A coloured strip marks the back of a servo motor's plastic cover. It goes into a recess 10 mm high and 0.4 deep.

With the shaft axis as datum and the motor seen from behind, the recess runs from the left edge of the cover, at x -39.4, to a slanted end on the right. That end is at x 15.2 at the bottom (y -5) and x 18.8 at the top (y 5). The left end is open and runs round onto the cover's side. The motor is hosed down and handled by its back, and the cover reaches about 90 °C. The strip is placed by hand, and nobody should have to trim it.

A flat mark that must survive water and 90 °C is a job for self-adhesive polyester film, cut on a steel-rule die.

At 0.2 mm thick it lies 0.2 below the cover's surface, so at the top, the bottom and the slanted end hands and hoses pass over its edge and do not lift it. It is 9.4 mm high, which leaves 0.3 to the recess at top and bottom, and the same at the slanted end. That is enough to lay it by hand without trimming, and the slant shows which way up it goes.

On the left the strip stops at x -38.7, some 0.7 short of the cover's edge. Carried round the corner, stiff film would try to spring flat and peel from there. This end still has no wall before it, so a thumb or a jet from the left can catch its 0.2 edge. Only the adhesive holds it there, and it must be rubbed down firmly. It is 57.1 mm long at the top and 53.7 at the bottom.

The model, in CadQuery:

```python
"""Name strip."""

import cadquery as cq

frame = 80
band_h = 10
band_end = 17
band_slant = 3.6
film_t = 0.2


def band_outline(inset=0, start=-frame):
    """The label recess, whose right end slants."""
    h = band_h / 2 - inset
    reach = band_slant * h / band_h
    return (
        cq.Workplane("XY")
        .polyline([(start, -h), (band_end - inset - reach, -h), (band_end - inset + reach, h), (start, h)])
        .close()
    )


result = band_outline(0.3, 1.3 - frame / 2).extrude(film_t)
```
